Every motor must show its type and electrical ratings for as long as it runs, in coolant mist and under an occasional wipe with solvent. The plate that carries them goes on the side of the painted iron body.

Requirements:

- The body's flat side is 88 mm high and 170 mm long.
- Four 2 mm holes for grooved pins are drilled in it, 67 mm apart along the motor and 30 mm apart in height. The centre of this pattern lies 45 mm from the body's rear end and 14 mm below mid-height.
- The pins are 4 mm long under a head 3.6 mm across; the holes are 4.2 mm deep.
- Room for about ten lines of text.
- No sharp corners where hands hold the motor.
- 2,500 plates a year.

Aluminium sheet does not rust in coolant and stands wiping. A blank plate would tell nothing, though, and ordinary printing ink can come off with solvent: the type and ratings are engraved, 0.1 mm deep, before the plate is pinned on. That leaves 0.4 mm of sheet under the letters. The capitals are about 2 mm high and the lines 3.2 mm apart, so ten lines take about 31 mm of the plate's 37. Seven are used, and three stay free at the bottom. Two of them give the torque, because the closed motor can hold 4.5 N m at stall but only about 3 N m at 3000 rpm. The plate is 74 × 37 mm, which puts 3.5 mm between hole centres and edges and leaves the middle free for text. It stays inside the body's flat on all sides: the nearest end is 45 mm from the pattern's centre and the plate needs 37.

At 0.5 mm thick it lies flat under four pins and leaves 3.5 mm of each pin in the iron. The holes are 2.3 mm, so small errors in the drilled pattern do not buckle the plate, and the 3.6 mm heads still cover them.

Corners are rounded to 1.5 mm. A laser cuts outline and holes together, with no tool to make. A marking laser then engraves the text.

The model, in build123d:

```python
"""Rating plate."""

from build123d import *

RATING = (74, 37, 0.5)
RATING_PITCH = (67, 30)
RATING_STUD_D = 2
RATING_STUDS = [(sy * RATING_PITCH[1] / 2, sz * RATING_PITCH[0] / 2) for sy, sz in ((1, 1), (1, -1), (-1, -1), (-1, 1))]
RATING_TEXT = ["DC SERVO MOTOR", "163 V DC  10.2 A", "4.5 N m AT STALL", "3 N m AT 3000 RPM", "TACHO 20 V AT 1000 RPM", "ENCODER 5 V 0.15 A", "IP 54"]
TEXT_SIZE, TEXT_DEPTH = 3, 0.1
TEXT_TOP, TEXT_PITCH = 14.4, 3.2  # height of the first line's middle; ten lines have room

with BuildPart() as plate:
    with BuildSketch():
        RectangleRounded(RATING[1], RATING[0], 1.5)
        with Locations(*RATING_STUDS):
            Circle(RATING_STUD_D / 2 + 0.15, mode=Mode.SUBTRACT)
    extrude(amount=RATING[2])
    with BuildSketch(Plane.XY.offset(RATING[2])):  # on the motor x is up, so the lines run along -y
        for k, line in enumerate(RATING_TEXT):
            with Locations((TEXT_TOP - k * TEXT_PITCH, 0)):
                Text(line, TEXT_SIZE, rotation=-90)
    extrude(amount=-TEXT_DEPTH, mode=Mode.SUBTRACT)

result = plate.part
```
